Two parallel carriage plates need a spacer between them at the front, and the same piece must limit how far an arm cuff can turn.

The plates' facing surfaces are 113 mm apart. Each is 3 mm thick and has a Ø5.5 hole for an M5 × 12 screw, in line with the other. That line lies 63.6 mm ahead of the cuff's pivot and parallel to it. The cuff is 40 mm wide and its front stands 56.4 mm ahead of the pivot. It should come to rest against the spacer at 13 to 17° either way.

The arm turns the cuff by hand force only. Up to 85 N passes from plate to plate along the spacer. Four a year will do.

The stop angle sets the diameter. At 15° the cuff's front leaves 63.6 × cos 15° − 56.4 = 5 mm to the spacer's centre line, so a Ø10 bar stops it there. The permitted 13 to 17° would allow about 8.8 to 11 mm, and 10 mm is a stock size.

That makes it a length of bright 6061-T6 bar, used as it comes. It is sawn, then both ends are faced to 113 mm, because this length sets the plates' distance, and chamfered by 0.3 mm. Its outside needs no machining.

Each end is tapped M5, 10.5 mm deep. The screws reach in 9 mm, so they never bottom before the plate is clamped. Along the bar 85 N is about 1 MPa. As a stop it is bent: pressed in the middle of its 113 mm, it yields at 240 MPa, which is about 830 N. The cuff presses it 63.6 × sin 15° = 16.5 mm to the side of the pivot, so that takes 14 N m on the cuff, or a pair of 340 N forces at the edges of its 40 mm width. With the arm as a lever, a hand 0.3 m from the cuff makes 14 N m with only about 47 N, but the cuff's edges then press the arm itself with those 340 N each. That hurts well before the bar yields, so the arm gives way first and strength plays no part.

The model, in build123d:

```python
"""Post."""

from build123d import *

SHEET_T = 3
LEAD_IN = 0.3
END_PLATE_L = 158
RAIL_H = 24
RAIL_Z = END_PLATE_L / 2 - RAIL_H / 2
LOWER_Z = -75
PLATE_GAP = 4  # between a carriage plate and the curved track that it runs along
UPPER_Z = RAIL_Z - RAIL_H / 2 - PLATE_GAP - SHEET_T / 2
UNDER_Z = LOWER_Z + SHEET_T + PLATE_GAP + SHEET_T / 2
POST_D, POST_L = 10, UPPER_Z - UNDER_Z - SHEET_T
PITCH = {2.5: 0.45, 3: 0.5, 4: 0.7, 5: 0.8}
DRILL_POINT = 0.3  # height of a 118 degree point, in diameters
TAP_DEPTH = {"case": 8, "end": 8, "foot": 10.5, "lug": 9, "web": 10.5, "post": 10.5, "lever foot": 8.5, "lever top": 6.5}
DOWN = (Align.CENTER, Align.CENTER, Align.MAX)


def tap_drill(d):
    return round(d - PITCH[d], 2)


def drill_depth(d, depth):
    """Full-diameter depth of the pilot hole under a blind thread."""
    return depth + 2 * PITCH[d]


def turned(profile):
    """The half section of a round piece, from (radius, z) corners."""
    with BuildSketch(Plane.XZ) as section:
        with BuildLine():
            Polyline(*profile, close=True)
        make_face()
    return section.sketch


def stepped(steps, start, bore=0, lead=(LEAD_IN, LEAD_IN)):
    """Corners of a shaft along z: (diameter, end) for each step, with a lead-in at both ends."""
    corners, z = [], start
    for d, end in steps:
        corners += [(d / 2, z), (d / 2, end)]
        z = end
    (r0, z0), (r1, z1) = corners[0], corners[-1]
    first = [(r0 - lead[0], z0), (r0, z0 + lead[0])] if lead[0] else [(r0, z0)]
    last = [(r1, z1 - lead[1]), (r1 - lead[1], z1)] if lead[1] else [(r1, z1)]
    return [(bore / 2, z0), *first, *corners[1:-1], *last, (bore / 2, z1)]


def blind_hole(d, depth):
    """A drilled hole with its point, down from z = 0."""
    with BuildPart() as hole:
        revolve(turned([(0, 0), (d / 2, 0), (d / 2, -depth), (0, -depth - DRILL_POINT * d)]), Axis.Z)
    return hole.part


def blind_thread(d, depth):
    with BuildPart() as hole:
        add(blind_hole(tap_drill(d), drill_depth(d, depth)))
        Cylinder(d / 2, depth, align=DOWN)
    return hole.part


OVER = Rot(180, 0, 0)

with BuildPart() as post:
    revolve(turned(stepped([(POST_D, POST_L / 2)], -POST_L / 2)), Axis.Z)
    with Locations(Pos(0, 0, POST_L / 2), OVER * Pos(0, 0, POST_L / 2)):
        add(blind_thread(5, TAP_DEPTH["post"]), mode=Mode.SUBTRACT)

result = post.part
```
